- Job: holds the inner ends of the pivots on which a sweeper's lifting frame and its rocker turn. The hull's side holds their outer ends, 65 mm further out.
- Datum: pivot A, which must lie 106 mm above a flat 3 mm steel deck. On the left, a window in the deck for the linkage begins flush with the bracket's outboard face and runs along all but 3 mm of its foot.
- Pivot B lies 60 mm behind A and 89 mm below it. Only the left side of the machine uses B.
- At each pivot an M12 bolt clamps a 20 mm sleeve end against the outboard face.
- Load: up to 3,000 N fore and aft at A, and 4,200 N at B.
- Room: a belt pulley ends 28 mm inboard of the sleeves' ends, and the bolt heads share that gap.
- Outdoors, with salt and grit.
- 24 a year.

Both loads act in the plane of the bracket, so a flat plate standing on the deck is enough. It is laser-cut from 4.76 mm S235 and welded along its foot, on the left from the inboard side only, because of the window. A 3 mm fillet there has a throat of 2.1 mm and bears (3,000 × 106 + 4,200 × 17) / (2.1 × 145² / 6) = 53 MPa in bending and 7,200 / (2.1 × 145) = 24 MPa in shear, which is low for S235. The foot is 145 mm long because it must reach under both pivots.

Above pivot B the plate narrows to a post that tapers from about 60 mm to 44 mm at its top. The weakest section lies where the post meets the 15 mm inside radius, 52 mm below A: 3,000 × 52 / (4.76 × 60² / 6) = 55 MPa, under a quarter of yield.

At B the bolt bears with 4,200 / (12 × 4.76) = 74 MPa. The bores are 12.3 mm, so the bolts pass and still align with the hull during welding. Left and right use the same plate. The spare hole on the right costs less than a second drawing.

CAD program (OpenSCAD, mm):

```openscad
// Pivot bracket, drawn at its place along the machine: y runs to the rear and z up. The deck's top is z = 279; CRANK is pivot A, ROCKER is pivot B.

$fn = 96;

T5 = 4.76;
SLIP = 0.3;  // play of the laser-cut holes round their M12 bolts
CRANK = [560, 385];
CRANK_HEIGHT = 106;
DECK_Z = CRANK[1] - CRANK_HEIGHT;
ROCKER = [620, 296];

r = 22;
corner_r = 15;

function unit(v) = v / norm(v);

// Points of the arc that rounds corner p between its neighbours a and b
function arc(a, p, b, radius, steps = 24) =
    let (
        u = unit(a - p),
        v = unit(b - p),
        half = acos(u * v) / 2,
        centre = p + unit(u + v) * radius / sin(half),
        start = p + u * radius / tan(half) - centre,
        from = atan2(start[1], start[0]),
        sweep = sign(cross(p - a, b - p)) * (180 - 2 * half)
    )
    [for (i = [0 : steps])
        let (t = from + sweep * i / steps)
        centre + radius * [cos(t), sin(t)]];

corners = [
    [CRANK[0] - 50, DECK_Z],
    [ROCKER[0] + 35, DECK_Z],
    [ROCKER[0] + r, ROCKER[1] + r],
    [CRANK[0] + r, ROCKER[1] + r],
    [CRANK[0] + r, CRANK[1] + r],
    [CRANK[0] - r, CRANK[1] + r]
];

module outline() {
    n = len(corners);
    difference() {
        // The two corners on the deck stay sharp
        polygon([
            for (i = [0 : n - 1])
                each corners[i][1] > DECK_Z + 1
                    ? arc(corners[i - 1], corners[i], corners[(i + 1) % n], corner_r)
                    : [corners[i]]
        ]);
        for (pivot = [CRANK, ROCKER])
            translate(pivot)
                circle(d = 12 + SLIP);
    }
}

rotate([90, 0, 90])
    linear_extrude(height = T5)
        outline();
```
